A glass preserving jar carries its lid hinge and its latch on one part that grips the neck. Sizes run from the jar's axis and from the flat underside of the neck's upper bead.

- Neck groove: floor 92 mm diameter, 2.8 mm high, between beads of 97.5 mm.
- Latch lever: two 2.5 mm pins point inward from arms 11.25 mm either side of the middle. Their axis is 56 mm in front and 1.75 mm above the datum. They pull up with 215 N together at worst.
- Lid hinge: two 2.5 mm hooks hang 60 mm behind, 1.25 mm below the datum and 10.5 mm either side. They pull up with 85 N together.
- A separate ring, 27.9 x 3.0 mm inside, is pushed on from behind. It sits 52 mm from the axis, ties the fitted part shut and must not work off.
- Hot brine and dishwashing.
- 500,000 a year.

The part has to go over a 97.5 mm bead and then grip a 92 mm floor, so it must open and close again. I make it as one length of 2.5 mm hard-drawn 304 wire on a CNC former, open at the back. The hoop is 91.7 mm inside, 0.3 mm under the groove, so it grips once the ring ties it.

At the front the wire runs out, curls up into two eyes 3.0 mm inside, and crosses between them as a bridge. This keeps it one piece, with both eyes on one axis. Each eye stands 8.5 mm beyond the bead's ledge, so the worst pull gives 107.5 x 8.5 / 1.53 = 600 MPa, under the 965 MPa or so that this wire springs back from.

At the back the ends turn inward as flat hooks for the lid. They flare by 5 degrees to 29 mm over the wire, so the 27.9 mm ring has to be forced on and can't creep off.

The part in CadQuery (millimetres):

```python
"""Neck wire. The origin is on the jar's axis at the middle of the hoop's wire, 1.25 mm below the underside of the upper bead. Up is +Z, and the latch is toward -X."""

from math import asin, cos, degrees, radians, sin, tan
import cadquery as cq

NECK_GROOVE_D = 92
WIRE = 2.5
BEND_R = 2.75
NECK_GRIP = 0.3
NECK_HOOP_D = NECK_GROOVE_D + WIRE - NECK_GRIP
EYE_X, EYE_Y, EYE_TOP, EYE_SLOPE = -56, 8.25, 1, 30
BRIDGE_X = -50.5
BRIDGE_SAG = 22  # degrees
HINGE_X, HOOK_Y = 60, 10.5
HOOK_TAIL, HOOK_FLARE = 4, 5  # the ends spread by so many degrees, so that the ring snaps into their waist


def way(angle):
    """Unit vector in the XZ plane, so many degrees from straight down toward +x."""
    return cq.Vector(sin(radians(angle)), 0, -cos(radians(angle)))


def other_side(point):
    return cq.Vector(point.x, -point.y, point.z)


def ahead(edge, x):
    """Where the wire reaches x if it runs straight on from an edge."""
    end, heading = edge.endPoint(), edge.tangentAt(1)
    return end + heading * ((x - end.x) / heading.x)


def bend(start, heading, to):
    """Draws a bend from one heading to another."""
    to = to.normalized()
    reach = BEND_R * tan(heading.getAngle(to) / 2)
    return cq.Edge.makeTangentArc(start, heading, start + (heading + to) * reach)


def half_hoop(diameter, front_y, back_y, back_way):
    """Draws half a hoop, and the two bends that turn it outward at front_y and back_y."""
    radius = diameter / 2
    front, back = (degrees(asin((y + BEND_R) / (radius + BEND_R))) for y in (front_y, back_y))
    arc = cq.Edge.makeCircle(radius, angle1=back, angle2=180 - front)
    return (
        arc,
        bend(arc.endPoint(), arc.tangentAt(1), way(-90)),
        bend(arc.startPoint(), arc.tangentAt(0) * -1, back_way),
    )


def leg_y(x):
    """Half the width across the neck wire's flared ends."""
    return HOOK_Y + BEND_R - (HINGE_X - BEND_R - x) * tan(radians(HOOK_FLARE))


def neck_wire_line():
    flare = radians(HOOK_FLARE)
    out, across = cq.Vector(cos(flare), sin(flare), 0), cq.Vector(sin(flare), -cos(flare), 0)
    arc, front, back = half_hoop(NECK_HOOP_D, EYE_Y, leg_y(NECK_HOOP_D / 2), out)

    # hinge hook
    hook_start = ahead(back, HINGE_X - BEND_R * (1 + across.x))
    hook_end = hook_start + across * (2 * BEND_R)
    side = [
        cq.Edge.makeLine(hook_end - out * HOOK_TAIL, hook_end),
        cq.Edge.makeTangentArc(hook_start, out, hook_end),
        cq.Edge.makeLine(back.endPoint(), hook_start),
        back,
        arc,
        front,
    ]

    # lever eye
    eye_start = cq.Vector(EYE_X, EYE_Y, 0)
    eye_end = eye_start + cq.Vector(0, 0, 2 * BEND_R)
    top_end = eye_end + cq.Vector(EYE_TOP, 0, 0)
    eye = bend(top_end, cq.Vector(1, 0, 0), way(90 - EYE_SLOPE))
    side += [
        cq.Edge.makeLine(front.endPoint(), eye_start),
        cq.Edge.makeTangentArc(eye_start, way(-90), eye_end),
        cq.Edge.makeLine(eye_end, top_end),
        eye,
    ]

    # bridge between the eyes
    down = eye.tangentAt(1)
    leg_end = ahead(eye, BRIDGE_X) - down * BEND_R
    turn = bend(leg_end, down, cq.Vector(0, -1, -tan(radians(BRIDGE_SAG))))
    side += [cq.Edge.makeLine(eye.endPoint(), leg_end), turn]
    bridge = cq.Edge.makeTangentArc(
        turn.endPoint(), turn.tangentAt(1), other_side(turn.endPoint())
    )

    mirrored = [edge.mirror("XZ") for edge in reversed(side)]
    return cq.Wire.assembleEdges(side + [bridge] + mirrored)


path = neck_wire_line()

result = (
    cq.Workplane(cq.Plane(origin=path.startPoint(), normal=path.tangentAt(0)))
    .circle(WIRE / 2)
    .sweep(path)
)
```
